A heated aluminium work table, 680 × 350 mm, stands on two metal struts. This board lies between and keeps the heat in the table. Positions are x, y in mm from the table's middle.

- Struts below: 18 wide, at x = ±115, from y = −60 to 140. M6 screws pass at y = −45 and 105, and an 8 mm pin at y = 40. They clamp the table, so they must not squeeze the heater.
- Heater: a mat 540 × 290 × 1.5, glued under the table, at up to 80 °C. It is notched 28 wide around each strut from y = −66 to the rear edge. Its leads leave at (−250, −120).
- A cable chain is screwed on from below with M4 at x = −292 ± 8.5, y = −38.
- An earth terminal on the table's underside at (−300, −135), its wire running rearward, must stay accessible.
- Table and load weigh 350 N. 200 a year.

The board has to carry a clamped joint at 80 °C and still insulate, so foam is out. Phenolic laminate, 6 mm thick, does both. It is routed to 674 × 344 mm, 3 mm inside the table's edge.

The main choice is where it bears. Over each strut I leave a land of full thickness, 26 mm wide, so the M6 screws clamp table, board and strut solidly. Around the lands a pocket 2 mm deep takes the 1.5 mm mat, which hangs from the table with 0.5 mm of air below.

Heat can leak through the struts' 7,200 mm². At about 0.3 W/m K and 60 K that is some 22 W. The metal that passes through the board leaks more: the two steel pins, 50 mm² each at 45 W/m K over the same 6 mm, up to 45 W, and the four stainless screws some 6 W. Together that is up to 73 W, most of it through the pins. So the pins should be stainless too: at 15 W/m K they leak 15 W at most, and the whole comes down to 43 W.

Pin holes are 9 mm, because the pin locates the table and not the board. A 24 mm hole passes the heater's leads, and a slot 20 × 66 mm frees the earth terminal and its wire.

The model, in build123d:

```python
"""Insulation. The table screws clamp its two full-thickness lands; the mat hangs free in the pocket between them"""

import math
from dataclasses import dataclass
from functools import cache
from build123d import *

UP = (0, 0, 1)
DOWN = (0, 0, -1)
REAR = (0, 1, 0)
SIDES = (-1, 1)
CLEAR = {3: 3.4, 4: 4.5, 5: 5.5, 6: 6.6, 8: 9, 10: 11}
DOWEL = 8
SLOT_X = 115
CHAIN_SLOT_X = -292
BED_TOP = 658
SEAT_DEPTH = 2
MOUNT = (84, 64, 62)
BUMPER = 10
NUT_FLANGE = 10
NUT_BRACKET = (40, 52)
BRACKET_HOLES = (24, 36)
TAIL = (20, 60, 46)
SEAT_RUNOUT = 7
SEAT_PLAY = 1
SENSOR_Y = 20
SENSOR_SPOT = 9
SENSOR_LEAD = 26
TRIP, OVERRUN, HOME_GAP = 1.5, 4, 10  # a limit switch trips so far past the stroke, the bumper stands so far past it, and home so far inside
RAIL_PITCH = 60
GUIDES = {20: dict(rail_h=17.5, height=30, width=44, length=77.5, holes=(36, 32), screw=5, grip=9, gap=4.6),
          15: dict(rail_h=15, height=28, width=34, length=61.4, holes=(26, 26), screw=4, grip=9.7, gap=4.3),
          9: dict(rail_h=6.5, height=10, width=20, length=40, holes=(16, 15), screw=3, grip=3, gap=2)}
TABLE, TABLE_Y, TABLE_TOP, BOARD_T, HEATER = (680, 350, 16), -40, 796, 6, (540, 290, 1.5)
TABLE_UNDER = TABLE_TOP - TABLE[2] - BOARD_T
TABLE_EARTH = (-300, -135)
TABLE_SCREWS = [(x, y) for x in (-SLOT_X, SLOT_X) for y in (-45, 105)]  # from the table's middle
HEATER_POCKET, LAND_W, LAND_FRONT = 2, 26, -65  # over the risers the board bears on the table, and the mat is slotted


def pm(half, middle=0):
    return middle - half, middle + half


def grid(xs, ys, zs):
    return [(x, y, z) for x in xs for y in ys for z in zs]


def corners(size, z=0, middle=(0, 0)):
    return grid(pm(size[0] / 2, middle[0]), pm(size[1] / 2, middle[1]), [z])


def at(point, way=UP, along=None):
    return Plane(point, x_dir=along, z_dir=way).location


def spots(points, way=UP, on=Location()):
    return [on * at(p, way) for p in points]


def where(place, point=(0, 0, 0)):
    return tuple((place * Pos(point)).position)


@dataclass(frozen=True, eq=False)
class Stage:
    """One ball screw axis, as it stands."""
    name: str
    frame: Location
    stroke: tuple
    lead: float
    nut_length: float
    guide: int
    rail_y: float
    rail_u: float
    rail_length: float
    block_u: tuple
    base: str
    moves: str

    @property
    def travel(self):  # from bumper to bumper
        return self.stroke[0] - OVERRUN, self.stroke[1] + OVERRUN

    @property
    def nut_u(self):  # outer face of the nut's flange
        return -BUMPER - self.travel[1] - self.nut_length

    @property
    def bracket_u(self):
        return self.nut_u + NUT_FLANGE + NUT_BRACKET[0] / 2

    @property
    def tail_u(self):  # inner face of the tail support
        return self.nut_u + self.travel[0] - BUMPER

    @property
    def saddle_u(self):
        return sum(self.block_u) / 2

    @property
    def block_top(self):
        return GUIDES[self.guide]["height"] - SEAT_DEPTH

    @property
    def rail_holes(self):
        count = int((self.rail_length - 30) // RAIL_PITCH) + 1
        return [RAIL_PITCH * (k - (count - 1) / 2) for k in range(count)]

    @property
    def sensors(self):  # limit, home, limit: u, side, and the way of the sensing end; each sees an edge of the nut bracket
        low, high = (edge + end for edge, end in zip(pm(NUT_BRACKET[0] / 2 + TRIP - SENSOR_SPOT, self.bracket_u), self.stroke))
        return [(high, 1, 1), (high - HOME_GAP, -1, 1), (low, 1, -1)]

    @property
    def seats(self):  # of both rails, the motor mount and the tail support: u and y; each stands against one flank
        rails = [(pm(self.rail_length / 2 + SEAT_RUNOUT, self.rail_u), pm((self.guide + SEAT_PLAY) / 2, side * (self.rail_y + SEAT_PLAY / 2))) for side in SIDES]
        return rails + [(pm(size[0] / 2 + SEAT_RUNOUT, u), pm((size[1] + SEAT_PLAY) / 2, SEAT_PLAY / 2)) for size, u in ((MOUNT, MOUNT[0] / 2), (TAIL, self.tail_u - TAIL[0] / 2))]

    def lead_holes(self, z):
        return [(u - way * SENSOR_LEAD, side * SENSOR_Y, z) for u, side, way in self.sensors]

    def block_holes(self, z):
        return [p for y in pm(self.rail_y) for u in self.block_u for p in corners(GUIDES[self.guide]["holes"], z, (u, y))]

    def bracket_holes(self, z):
        return corners(BRACKET_HOLES, z, (self.bracket_u, 0))


Y_STAGE = Stage("Y", at((0, 44, BED_TOP), UP, REAR), (-325, 45), 10, 57, 20, 95, -184, 550, pm(41, -44), "frame", "table")


def solve(too_long, length):
    for _ in range(9):
        length -= too_long(length)
    return length


@dataclass(frozen=True, eq=False)
class Chain:
    """A drag chain: x runs from its fixed pin to the bend, z across to the moving run."""
    name: str
    frame: Location
    stage: Stage
    size: tuple  # pitch, width, height
    radius: float
    count: int
    end: float  # x of the moving pin
    sense: int

    @cache
    def pins(self, moved=0):
        pitch, r = self.size[0], self.radius

        def lay(bend):
            def track(s):
                turn = min(max((s - bend) / r, 0), math.pi)
                return min(s, bend) + r * math.sin(turn) - max(s - bend - math.pi * r, 0), r - r * math.cos(turn)
            runs = [0]
            for _ in range(self.count):
                runs.append(solve(lambda s: math.dist(track(s), track(runs[-1])) - pitch, runs[-1] + pitch))
            return [track(s) for s in runs]
        return lay(solve(lambda bend: (lay(bend)[-1][0] - self.end - self.sense * moved) / 2, self.count * pitch / 3))

    def slopes(self, moved=0):
        pins = self.pins(moved)
        return [math.degrees(math.atan2(abs(b[1] - a[1]), b[0] - a[0])) for a, b in zip(pins, pins[1:])]

    def turns(self, moved=0):
        return [b - a for a, b in zip([0] + self.slopes(moved), self.slopes(moved))]

    @property
    def links(self):
        return [self.frame * Pos(x, 0, z) * Rot(0, -slope, 0) for (x, z), slope in zip(self.pins(), self.slopes())]

    @property
    def moving_end(self):
        return self.frame * Pos(self.end, 0, 2 * self.radius) * Rot(0, 180, 0)


CHAIN_GAP = 1.5
Y_LINK = (30, 34, 16)
Y_CHAIN = Chain("Y chain", at((CHAIN_SLOT_X, -185, BED_TOP + CHAIN_GAP + Y_LINK[2] / 2), UP, REAR), Y_STAGE, Y_LINK,
                (TABLE_UNDER - BED_TOP - Y_LINK[2]) / 2 - CHAIN_GAP, 13, 130, 1)


def chain_holes(size, way, z=0):
    """The two screws of a chain's end bracket; way is -1 at the fixed end and 1 at the moving one."""
    _, width, height = size
    return [(way * (height / 2 + 15), y, z - height / 2 - CHAIN_GAP) for y in pm(width / 4)]


def end_holes(chain, way, piece=Location()):
    """The same, in the coordinates of the piece that carries the bracket."""
    return [where(piece.inverse() * (chain.moving_end if way > 0 else chain.frame), p) for p in chain_holes(chain.size, way)]


INSULATION_AT = Pos(0, TABLE_Y, TABLE_UNDER)


def block(xs, ys, zs, mode=Mode.ADD):
    with Locations((min(xs), min(ys), min(zs))):
        Box(*(abs(b - a) for a, b in (xs, ys, zs)), align=(Align.MIN,) * 3, mode=mode)


def holes(points, face, d, depth, lead_in=0):
    """Holes into the face that looks the given way."""
    with Locations(*spots(points, face)):
        Cylinder(d / 2, depth, align=(Align.CENTER, Align.CENTER, Align.MAX), mode=Mode.SUBTRACT)
        if lead_in:
            Cone(d / 2, d / 2 + lead_in, lead_in, align=(Align.CENTER, Align.CENTER, Align.MAX), mode=Mode.SUBTRACT)


def prism(face, start, end, plane=Plane.XY, mode=Mode.ADD):
    extrude(plane.offset(start) * face, end - start, dir=plane.z_dir, mode=mode)


def outline(points):
    """A face from its corners (x, y) or (x, y, radius)."""
    face = Face(Wire.make_polygon([p[:2] for p in points]))
    for x, y, r in (p for p in points if len(p) > 2):
        face = face.fillet_2d(r, [face.vertices().sort_by_distance((x, y, 0))[0]])
    return face


def rounded(xs, ys, r):
    return outline([(xs[0], ys[0], r), (xs[1], ys[0], r), (xs[1], ys[1], r), (xs[0], ys[1], r)])


def window(xs, ys, r, start, end, plane=Plane.XY):
    prism(rounded(xs, ys, r), start, end, plane, Mode.SUBTRACT)


RISER_Y = where(Y_STAGE.frame, (Y_STAGE.saddle_u, 0, 0))[1]
HEATER_LEAD, EARTH_WINDOW = (-250, -120), (pm(10, TABLE_EARTH[0]), (TABLE_EARTH[1] - 11, TABLE_EARTH[1] + 55))
TABLE_PINS = [(x, RISER_Y - TABLE_Y) for x in pm(SLOT_X)]


def heater_fields(spare):
    """The mat's band along the front and its three fingers between and beside the risers, each grown by so much: x and y."""
    half, deep, (inner, outer) = HEATER[0] / 2 + spare, HEATER[1] / 2 + spare, pm(LAND_W / 2 + 1 - spare, SLOT_X)
    return [(pm(half), (-deep, LAND_FRONT - 1 + spare))] + [(xs, pm(deep)) for xs in ((-half, -outer), pm(inner), (outer, half))]


def rails(stage):
    return [stage.frame * Pos(stage.rail_u, y, -SEAT_DEPTH) for y in pm(stage.rail_y)]


with BuildPart() as board:
    block(pm(TABLE[0] / 2 - 3), pm(TABLE[1] / 2 - 3), (0, BOARD_T))
    for xs, ys in heater_fields(1):
        window(xs, ys, 8, BOARD_T - HEATER_POCKET, BOARD_T)
    holes([(*p, BOARD_T) for p in TABLE_PINS], UP, CLEAR[DOWEL], BOARD_T)
    holes([(*p, BOARD_T) for p in TABLE_SCREWS], UP, CLEAR[6], BOARD_T)
    holes(end_holes(Y_CHAIN, 1, INSULATION_AT), DOWN, CLEAR[4], BOARD_T)
    holes([(*HEATER_LEAD, BOARD_T)], UP, 24, BOARD_T)
    window(*EARTH_WINDOW, 8, 0, BOARD_T)

result = board.part
```
